- One of four legs under a drone that weighs 103 kg loaded. It also has to spring at touchdown, as there is no damper.
- Datum: centre of the leg's top end; x points outboard, z up.
- Upper socket: upright 19.3 mm bore, from z = 0 to -42. An M4 bolt crosses it fore and aft at z = -19.
- Lower fitting: upright 19.2 mm bore at x = 80, from z = -402 to its floor at -437.5. An M4 bolt crosses it along x at z = -420.
- Load at rest: 253 N upward at the lower end. Landing at 0.5 m/s must leave no bend.
- Grass, gravel and rain.
- Make 600 a year.

The two bores are upright but 80 mm apart sideways, so the leg needs two equal, opposite bends. One bent tube does this without a joint.

Standing load bends the top with 253 N x 80 mm = 20 N m. A 19.05 mm tube with a 2 mm wall has a section modulus of 414 mm³, so that is 49 MPa. 7075-T6 yields near 500 MPa. The difference is what the leg has left to spring with; how much landing that covers is to be tested.

The bends are 15 degrees at 150 mm radius. This stretches the outer skin by about 6 %, which this hard alloy can bear; a tight bend would crack it. They also leave 45 mm straight at the top and 54 mm at the foot, so both ends enter their bores fully.

The upper 4.5 mm bolt hole runs fore and aft, on the neutral axis of the bending.

The model, in FreeCAD:

```python
"""Leg. From its top, down and outward to the skid's tee."""

import math
import FreeCAD as App
import Part
from FreeCAD import Vector

INCH = 25.4
CLEAR = {3: 3.4, 4: 4.5, 5: 5.5}  # clearance holes by thread
ARM_Z = 500
TUBE_D = 0.75 * INCH
GEAR_WALL = 2
LEG_X = 260
LEG_TOP, LEG_NECK, LEG_SPLAY, LEG_BEND_R = -33, 65, 15, 150
TRACK = 680
PAD_D = 34
SKID_Z = PAD_D / 2 - ARM_Z
TEE_BOLT_Z = 30
TEE_FLOOR = 12.5
LEG_FOOT = SKID_Z + TEE_FLOOR
LEG_BOLT_Z = -52


def tan(angle):
    return math.tan(math.radians(angle))


LEG_OUT = TRACK / 2 - LEG_X
LEG_KNEE = LEG_NECK + LEG_OUT / tan(LEG_SPLAY)
LEG_H = LEG_TOP - LEG_FOOT
LEG_HOLES = [
    (Vector(0, 0, LEG_BOLT_Z - LEG_TOP), Vector(0, 1, 0)),
    (Vector(LEG_OUT, 0, SKID_Z + TEE_BOLT_Z - LEG_TOP), Vector(1, 0, 0)),
]

# Start, middle and end of a bend, from its vertical end
bend = []
for angle in (0, LEG_SPLAY / 2, LEG_SPLAY):
    a = math.radians(angle)
    bend.append(Vector(LEG_BEND_R * (1 - math.cos(a)), 0, -LEG_BEND_R * math.sin(a)))

setback = LEG_BEND_R * tan(LEG_SPLAY / 2)
neck = [Vector(0, 0, -LEG_NECK + setback) + p for p in bend]
knee = [Vector(LEG_OUT, 0, -LEG_KNEE - setback) - p for p in reversed(bend)]

path = Part.Wire([
    Part.LineSegment(Vector(0, 0, 0), neck[0]).toShape(),
    Part.Arc(*neck).toShape(),
    Part.LineSegment(neck[2], knee[0]).toShape(),
    Part.Arc(*knee).toShape(),
    Part.LineSegment(knee[2], Vector(LEG_OUT, 0, -LEG_H)).toShape(),
])


def rod(radius):
    profile = Part.Wire([Part.makeCircle(radius)])
    return path.makePipeShell([profile], True, False)


leg = rod(TUBE_D / 2).cut(rod(TUBE_D / 2 - GEAR_WALL))
for point, direction in LEG_HOLES:
    leg = leg.cut(Part.makeCylinder(CLEAR[4] / 2, 2 * TUBE_D, point - direction * TUBE_D, direction))

result = leg
Part.show(result)
```
